Between elbow and wrist of a palletizing robot, this arm carries 220 kg at 1,350 mm and up to 11 kN m from its drive, in a dusty hall; 300 a year. From the elbow axis and the robot's mid-plane, a reducer (284 mm pilot, 325 mm flange, twenty-four M12 on 305) seats 37 mm to the far side and its motor (114.3 mm spigot, four M12 on 200) 8 mm to the near side, while the wrist turns in two bearings, 68 mm across and 19 mm wide, each 13 mm inside a face 60 mm from the mid-plane. One 80 x 40 x 40 mm buffer is carried 444 mm out, 182 mm to the far side, with its foot 71 mm above the line of the axes, and takes 35 kN; another block strikes the underside 250 mm out, and a 36 mm cable harness follows the near side.

Every kilogram out here loads two drives, so I choose a hollow A356 casting with 11 mm walls. Sand suits 300 a year: a core forms the inside, and four windows in the far wall hold it.

The bending moment falls evenly towards the wrist, and the depth follows it: 265 mm at 280 mm out, 134 mm at 1,000 mm. At 11 kN m the stress stays near 15 to 17 MPa between these two places.

One wall in the hub carries the reducer on one side and the motor on the other, so both seats share an axis. The buffer stands on a lug of 96 x 52 mm. Its 35 kN acts about 100 mm from the side wall and gives some 80 MPa at the root, so a post inside leads it to both walls. A 16 mm rib backs the spot where the underside is struck.

The outer flanks have at least 1.5° of draft and machined faces 3 mm of stock. Inside, the core can't leave a two-part box as drawn: the post narrows towards both walls, by 2.2 mm a side at the near one, and the rib and the hollow's round ends have no draft. Before the box is made, the post, the rib and the metal behind the hollow's round ends must widen by 1.5° a side towards both walls, from the core's parting 35 mm to the far side, where the post keeps its 52 x 76 mm and the rib its 16 mm.

The model, in CadQuery:

```python
"""Forearm: x runs from the elbow axis to the wrist's, y points down, and z points from the robot's mid-plane to the far side.
UP, FAR, NEAR and AHEAD are named for the whole robot; in this part they only stand for +z, +y, -y and +x."""

import math
import cadquery as cq

FORE_LENGTH = 1350
FRONT_LENGTH, FRONT_ANGLE = 345, 41  # short sides of the parallelogram by which the upper rod, above this arm, keeps the wrist level: length, and angle above level
FORE_WINDOW = (-110, 15)  # the forearm's angles above level: the tool face goes from 940 under the floor to 2220 above it, and the upper rod keeps a lever of 150 or more
OVERRUN = 1  # degrees from a limit to its buffer

STOCK = 3
DRAFT = 1.5
MOTOR_CORE = 104
FIXTURE_D = 9  # holes for the screws that hold a large casting on the machine's table
PITCH = {3: 0.5, 4: 0.7, 5: 0.8, 6: 1, 8: 1.25, 10: 1.5, 12: 1.75, 16: 2, 20: 2.5}
CORD, RING_GROOVE, RING_CHAMFER = 2, (3, 1.5), 2.8  # an O-ring is squeezed 25% in a groove and 18% in a chamfer
VENT_THREAD = 12
GAUGE_SEAT = (6, 6)  # reamed on both sides of axes 2 to 4; a gauge with two pins enters both at the axis' zero
UP = (0, 0, 1)
DOWN = (0, 0, -1)
FAR = (0, 1, 0)
NEAR = (0, -1, 0)
AHEAD = (1, 0, 0)
ARM_RV = dict(od=325, body=284, pilot=20, flange=35, length=85, face=95, carrier=240, race=258, hole=58, cranks=42, planet=28, sun=13.5,
              case_screws=(24, 12, 305), carrier_screws=(18, 16, 180), ring=150, tap=30, lobes=39)
BIG_SERVO = dict(side=180, spigot=114.3, nose=3.5, ring=124, circle=200, screw=12, flange=18, shaft=35, reach=79, key=(10, 8, 50), tip=12, length=410, socket=250, cap=116, cap_high=50,
                 plugs=(32, 23), seal=(35, 50, 8))
MOTOR_GAP = 45
BUFFER = (80, 40, 40)
HUB_R = 188
FORE_NEAR, FORE_FAR, FORE_PARTING, FORE_WALL, TIP_R, TIP_HALF = -20, 86, 45, 11, 62, 60
ELBOW_MOTOR = -8
ELBOW_SEAT = ELBOW_MOTOR + MOTOR_GAP
FORE_ROWS = [(0, -170, 180, 10, 83), (150, -174, 138, 2, 83), (280, -169, 96, -40, 82), (410, -165, 66, -60, 80), (560, -160, 48, -62, 76),
             (760, -138, 35, -61, 70), (1000, -98, 36, -58, 62), (1140, -57, 44, -57, 58), (FORE_LENGTH, -57, 57, -55, 56)]  # behind the harness the forearm's top dips, to clear the wrist's motor when it hangs back on its buffer
FORE_STRIKE = (250, 105, 0), -17.5  # where its underside meets the elbow's buffer
RISE_AT, RISE_LUG, RISE_POST = 444, (96, 52), (52, 76)  # the lug whose buffer meets the upper rod and ends the forearm's rise: its place, its section, and the post that leads its load to both side walls
ROD_NEAR = 152
EYE_WIDE = 60
ROD_HALF = 35
SMALL_TAPER = (40, 68, 19, 19, 14.5)
SEAL_LAND = 13
RING_GRIP = 0.04


def facing(point, way=UP):
    """A place whose z points that way."""
    return cq.Plane(point, FAR if abs(way[0]) > 0.9 else AHEAD, way)


def around(count, d, start=0):
    """Points on a bolt circle."""
    angles = [math.radians(start + 360 * k / count) for k in range(count)]
    return [(d / 2 * math.cos(a), d / 2 * math.sin(a)) for a in angles]


def spun(points):
    """An outline of (radius, z) revolved about z."""
    return cq.Workplane("XZ").polyline(points).close().revolve(360, (0, 0, 0), (0, 1, 0))


def lean(height):
    return abs(height) * math.tan(math.radians(DRAFT))


def drum(r, z0, parting, z1, edge=4):
    """A round boss that draws both ways from the parting."""
    boss = spun([(0, z0), (r - lean(parting - z0), z0), (r, parting), (r - lean(z1 - parting), z1), (0, z1)])
    return boss.faces("<Z or >Z").edges().fillet(edge)


def centred(long, wide, r):
    return cq.Sketch().rect(long, wide).vertices().fillet(r)


def drawn(place, outline, z0, z1):
    """A flat outline that draws from z0 to z1."""
    return cq.Workplane(place).workplane(offset=z0).placeSketch(outline).extrude(z1 - z0, taper=DRAFT)


def blend(casting, feature, r):
    """Adds a feature and rounds the hollow corners that it leaves."""
    casting = casting.union(feature)
    solid, box = casting.solids().val(), feature.val().BoundingBox()

    def hollow(edge):
        faces = edge.ancestors(solid, "Face").Faces()
        if len(faces) != 2:
            return False
        middle = edge.positionAt(0.5)
        a, b = (face.normalAt(middle) for face in faces)
        return a.cross(b).Length > 0.25 and solid.isInside(middle + (a - b) * 0.1)

    near = cq.selectors.BoxSelector((box.xmin, box.ymin, box.zmin), (box.xmax, box.ymax, box.zmax))
    return casting.edges(near).filter(hollow).fillet(r)


def hole(place, d, depth, above=0, points=((0, 0),)):
    """Plain holes, or round faces cleared of their stock."""
    return cq.Workplane(place).workplane(offset=above).pushPoints(list(points)).circle(d / 2).extrude(-depth - above)


def seat(place, d, depth, lead=1):
    """A bore with a lead-in chamfer."""
    bore = spun([(0, -depth), (d / 2, -depth), (d / 2, -lead), (d / 2 + lead, 0), (0, 0)])
    return bore.val().moved(cq.Location(place))


def ring_groove(place, bore):
    """A face groove for an O-ring, which lies against the outer wall."""
    outer = bore + 2 * CORD
    return cq.Workplane(place).circle(outer / 2).circle(outer / 2 - RING_GROOVE[0]).extrude(-RING_GROOVE[1])


def tapped(place, m, depth, points):
    """Blind threads, drilled three pitches deeper."""
    core = round(m - PITCH[m] + 0.01, 1)
    return hole(place, core, depth + 3 * PITCH[m], points=points).union(hole(place, m, depth, points=points))


def eased(rows, count):
    """Rows at even steps, on curves that pass through the given ones and never overshoot them."""
    rates = [[(v - u) / (b[0] - a[0]) for u, v in zip(a, b)] for a, b in zip(rows, rows[1:])]
    slopes = [rates[0], *([2 * p * q / (p + q) if p * q > 0 else 0 for p, q in zip(a, b)] for a, b in zip(rates, rates[1:])), rates[-1]]
    out = []
    for i in range(count):
        x = rows[0][0] + (rows[-1][0] - rows[0][0]) * i / (count - 1)
        k = min(sum(r[0] <= x for r in rows), len(rows) - 1) - 1
        h = rows[k + 1][0] - rows[k][0]
        t = (x - rows[k][0]) / h
        out.append([(1 + 2 * t) * (1 - t) ** 2 * a + t * (1 - t) ** 2 * h * p + t * t * (3 - 2 * t) * b + t * t * (t - 1) * h * q
                    for a, b, p, q in zip(rows[k], rows[k + 1], slopes[k], slopes[k + 1])])
    return out


def limb(rows, parting, corner, wall=0, keep=slice(None), count=49):
    """A box section with round corners and drafted flanks, lofted along x; with a wall, the room inside it."""
    rows, sections = eased(rows, count), []
    for k, (x, *sizes) in enumerate(rows):
        a, b = rows[max(k - 1, 0)], rows[min(k + 1, count - 1)]
        y0, y1, z0, z1 = (s + way * wall * math.hypot(1, (q - p) / (b[0] - a[0])) for s, p, q, way in zip(sizes, a[1:], b[1:], (1, -1, 1, -1)))
        section = cq.Workplane("YZ", origin=(x, 0, 0)).moveTo(y0, parting)
        for start, end, z, way in ((y0, y1, z0, 1), (y1, y0, z1, -1)):
            high, step = abs(z - parting), lean(z - parting) * 1.2
            slope = math.atan2(step, high)
            trim = min(corner, 0.8 * high) * math.tan((math.pi / 2 - slope) / 2)  # from a corner to the ends of its arc
            side, level = way * (step - trim * math.sin(slope)), z + way * trim * math.cos(slope)
            flat = way * (step + trim)
            section = (
                section.lineTo(start + side, level)
                .tangentArcPoint((start + flat, z), relative=False)
                .lineTo(end - flat, z)
                .tangentArcPoint((end - side, level), relative=False)
                .lineTo(end, parting)
            )
        sections.append(section.close().val())
    return cq.Workplane(obj=cq.Solid.makeLoft(sections[keep]))


MOTOR_FACE, CASE_THREAD, BUFFER_THREAD = 286, 28, 22


def drive_room(rv, gap, skirt):
    """The cored room for a reducer, in its frame, from the motor's flange to the end of the skirt."""
    floor, spigot = STOCK - rv["pilot"] - 2, MOTOR_CORE / 2
    return spun([(0, -gap - 45), (spigot - 2, -gap - 45), (spigot, -gap), (spigot, floor), (rv["body"] / 2 - STOCK, floor), (rv["body"] / 2 - STOCK, STOCK),
                 (rv["od"] / 2 + 1 - STOCK, STOCK), (rv["od"] / 2 + 1 - STOCK, skirt - 2), (rv["od"] / 2 - STOCK, skirt + 35), (0, skirt + 35)])


def drive_seats(casting, place, back, rv, servo, gap, skirt):
    """The machined seats of a reducer and its motor."""
    count, m, circle = rv["case_screws"]
    return (
        casting.cut(hole(place, rv["od"] + 2, 0, skirt + 5))
        .cut(seat(place, rv["body"], rv["pilot"] + 2, RING_CHAMFER))
        .cut(tapped(place, m, CASE_THREAD, around(count, circle)))
        .cut(hole(back, MOTOR_FACE, 0, STOCK + 1))
        .cut(seat(back, servo["spigot"], gap - rv["pilot"]))
        .cut(ring_groove(back, servo["ring"]))
        .cut(hole(back, servo["screw"], gap - rv["pilot"], points=around(4, servo["circle"], 45)))
    )


BREAKOUT_SCREWS = [(x, 0) for x in (-34, 34)]
BUFFER_SCREWS = [(way * (BUFFER[0] / 2 - 18), 0) for way in (-1, 1)]


def clamp_pad(place, deep):
    return drawn(place, centred(96, 44, 8), -deep, 0)


FORE_RV, FORE_MOTOR = facing((0, 0, ELBOW_SEAT)), facing((0, 0, ELBOW_MOTOR), DOWN)
FORE_CLAMP = cq.Plane((880, -42, -65), (math.cos(math.radians(85)), -math.sin(math.radians(85)), 0), DOWN)
FORE_BREAKOUT = facing((315, -45, -60), DOWN)
ELBOW_NIPPLE, ELBOW_VENT = (facing((x, y, ELBOW_MOTOR), DOWN) for x, y in ((0, -128), (-60, 113)))  # inlet and outlet beside an arm's motor
TIP_FACES = [facing((FORE_LENGTH, 0, TIP_HALF)), facing((FORE_LENGTH, 0, -TIP_HALF), DOWN)]
FORE_FIXTURE, FORE_ZERO = [FORE_CLAMP, FORE_BREAKOUT], facing((0, 2 - HUB_R, FORE_FAR - 18), NEAR)
FORE_SPARE = facing((557, -9, -62), DOWN)  # a thread for a further cable tie
FORE_WINDOWS = [((315, -40), (110, 80)), ((610, -55), (120, 80)), ((880, -42), (110, 70)), ((1070, -16), (70, 50))]
ROD_LOWEST = FRONT_LENGTH * math.sin(math.radians(FRONT_ANGLE - FORE_WINDOW[1] - OVERRUN)) - ROD_HALF  # the rod's underside above the forearm's line, when it meets the buffer
RISE_POINT = (RISE_AT, BUFFER[1] - ROD_LOWEST, ROD_NEAR + EYE_WIDE / 2)
RISE_SEAT = facing(RISE_POINT, (0, -math.cos(math.radians(DRAFT)), math.sin(math.radians(DRAFT))))


def forearm_body():
    hub = drum(HUB_R - 2, FORE_NEAR, FORE_PARTING, FORE_FAR, 5).rotate((0, 0, 0), (0, 0, 1), 180)
    arm = blend(limb(FORE_ROWS, FORE_PARTING, 10), hub, 12)
    arm = arm.union(drum(TIP_R + 3, -TIP_HALF - STOCK, FORE_PARTING, TIP_HALF + STOCK, 2).translate((FORE_LENGTH, 0, 0)))
    arm = blend(arm, clamp_pad(FORE_CLAMP, 12).union(clamp_pad(FORE_BREAKOUT, 26)), 5)

    (long, thick), (x, y, z), root = RISE_LUG, RISE_POINT, FORE_FAR - 12
    lug = drawn(facing((x, y - lean(z - root) + thick / 2, 0)), centred(long, thick, 8), root, z + BUFFER[2] / 2 + 3)
    arm = blend(arm, lug.faces(">Z").edges().fillet(2), 12)

    recess = cq.Workplane(origin=(0, 0, FORE_NEAR - 1)).circle(162).extrude(ELBOW_MOTOR - STOCK - FORE_NEAR + 1, taper=DRAFT)
    return arm.cut(recess.faces(">Z").edges().fillet(3))


def forearm_room():
    room = limb(FORE_ROWS, FORE_PARTING - 10, 6, FORE_WALL, slice(4, 48))
    room = room.cut(cq.Workplane().cylinder(200, HUB_R - 6).rotate((0, 0, 0), (0, 0, 1), 180))
    room = room.cut(cq.Workplane().cylinder(200, TIP_R - 4).translate((FORE_LENGTH, 0, 0)))

    # a rib takes the buffer's blow
    point, angle = FORE_STRIKE
    room = room.cut(cq.Workplane().box(16, 60, 200).translate((0, -30, 0)).rotate((0, 0, 0), (0, 0, 1), angle).translate(point))

    foot, post = (RISE_AT, RISE_POINT[1] + RISE_LUG[1] / 2, 0), centred(*RISE_POST, 12)
    parting = FORE_PARTING - 10
    room = room.cut(drawn(facing(foot), post, parting, FORE_FAR).union(drawn(facing(foot, DOWN), post, -parting, FORE_FAR)))

    for (x, y), (long, wide) in FORE_WINDOWS:
        room = room.union(drawn(facing((x, y, 0)), centred(long, wide, wide / 2 - 1), 30, 115))
    room = room.union(drive_room(ARM_RV, MOTOR_GAP, FORE_FAR - ELBOW_SEAT).translate((0, 0, ELBOW_SEAT)))
    # a round core with a print at each end
    return room.union(drum(30, -TIP_HALF - 25, FORE_PARTING, TIP_HALF + 25, 2).translate((FORE_LENGTH, 0, 0)))


arm = forearm_body().cut(forearm_room())
arm = drive_seats(arm, FORE_RV, FORE_MOTOR, ARM_RV, BIG_SERVO, MOTOR_GAP, FORE_FAR - ELBOW_SEAT)
arm = arm.cut(hole(ELBOW_NIPPLE, 6, 25))
arm = arm.cut(hole(ELBOW_VENT, 8, VENT_THREAD)).cut(hole(ELBOW_VENT, 7, 25))  # grease outlet, tapped M8 x 1 for a taper plug
arm = arm.cut(hole(FORE_ZERO, *GAUGE_SEAT, 1))
for place in TIP_FACES:
    arm = arm.cut(hole(place, 2 * TIP_R + 10, 0, STOCK + 1))
    arm = arm.cut(seat(place, SMALL_TAPER[1] - RING_GRIP, SEAL_LAND + SMALL_TAPER[2]))
for place in FORE_FIXTURE:
    arm = arm.cut(tapped(place, 6, 12, BREAKOUT_SCREWS))
arm = arm.cut(tapped(RISE_SEAT, 8, BUFFER_THREAD, BUFFER_SCREWS))
arm = arm.cut(hole(FORE_SPARE, 8, FORE_WALL + 2, 1))
for place in FORE_FIXTURE:
    arm = arm.cut(hole(place, FIXTURE_D, 30))

result = arm
```
